Under the flat floor of a test rover, a rocking axle tube needs a hard stop at 15° of travel, and this part carries the bought rubber pad, 25 x 25 x 2 mm, that the tube lands on. The axle pivots 56 mm below the floor's underside; at the stop the tube's top line rises outward at 7° and passes 18.1 mm from the pivot axis, measured square to that line, and the pad's middle lies 155 mm out from the pivot. The floor has two 5.5 mm holes, 14 mm apart along the tube's direction and centred on that place, through which M5 screws reach 9 mm below it; the stop must bear 1.6 kN in dry dust, and eight are needed a year.

The pad must meet the tube flat, or one edge would take the whole blow. So the lower face leans by the tube's 7°. The height at the middle follows from the geometry: 56 - (18.1 + 2)/cos 7° - 155 x tan 7° = 16.7 mm. Across the block it runs from 18.2 mm on the side toward the pivot to 15.2 mm on the outer side.

I take 25 mm square bar of 6061 aluminium, which matches the pad. One mitre cut and one square cut make the whole shape. The round tube presses mainly on a narrow strip of the pad, but even on 5 mm of width 1.6 kN is only 13 MPa.

Two M5 threads go into the square end, 14 mm apart and 10.5 mm deep, so the 9 mm of screw never bottoms. Their core holes end at 12.1 mm, which leaves over 3 mm of metal above the sloping face.

CAD program (CadQuery, mm):

```python
"""Buffer block."""

import math
import cadquery as cq

PIVOT_Z, ROLL = 280, 15
PITCH = {3: 0.5, 4: 0.7, 5: 0.8, 6: 1, 8: 1.25, 10: 1.5}
BODY_Z = 336
BUFFER_X = 155
BUFFER_W = 25
BUFFER_PAD = 2
BUFFER_SCREW = 7
SLOPE, TUBE_Z = 8, 259
TUBE_D = 78
SIDES = (-1, 1)


def drill(body, places, d, depth):
    """Holes down from each place."""
    return body.faces(">Z").workplane(origin=(0, 0, 0)).pushPoints(places).hole(d, depth)


def tap(body, places, d, depth):
    """Blind threads, with the core hole two pitches deeper."""
    body = drill(body, places, d, depth)
    return drill(body, places, d - PITCH[d], depth + 2 * PITCH[d])


BUFFER_LEAN = ROLL - SLOPE  # of a tube at the end of its travel
TUBE_CROWN = TUBE_D / 2 - 0.1 - (PIVOT_Z - TUBE_Z) * math.cos(math.radians(SLOPE))  # from the pivot axis
BUFFER_H = BODY_Z - PIVOT_Z - (TUBE_CROWN + BUFFER_PAD) / math.cos(math.radians(BUFFER_LEAN)) - BUFFER_X * math.tan(math.radians(BUFFER_LEAN))
BUFFER_RISE = BUFFER_W / 2 * math.tan(math.radians(BUFFER_LEAN))  # of the sloping face, from the middle to the side

block = (
    cq.Workplane("XZ")
    .polyline([
        (-BUFFER_W / 2, 0),
        (-BUFFER_W / 2, -BUFFER_H - BUFFER_RISE),
        (BUFFER_W / 2, -BUFFER_H + BUFFER_RISE),
        (BUFFER_W / 2, 0),
    ])
    .close()
    .extrude(BUFFER_W / 2, both=True)
)

result = tap(block, [(s * BUFFER_SCREW, 0) for s in SIDES], 5, 10.5)
```
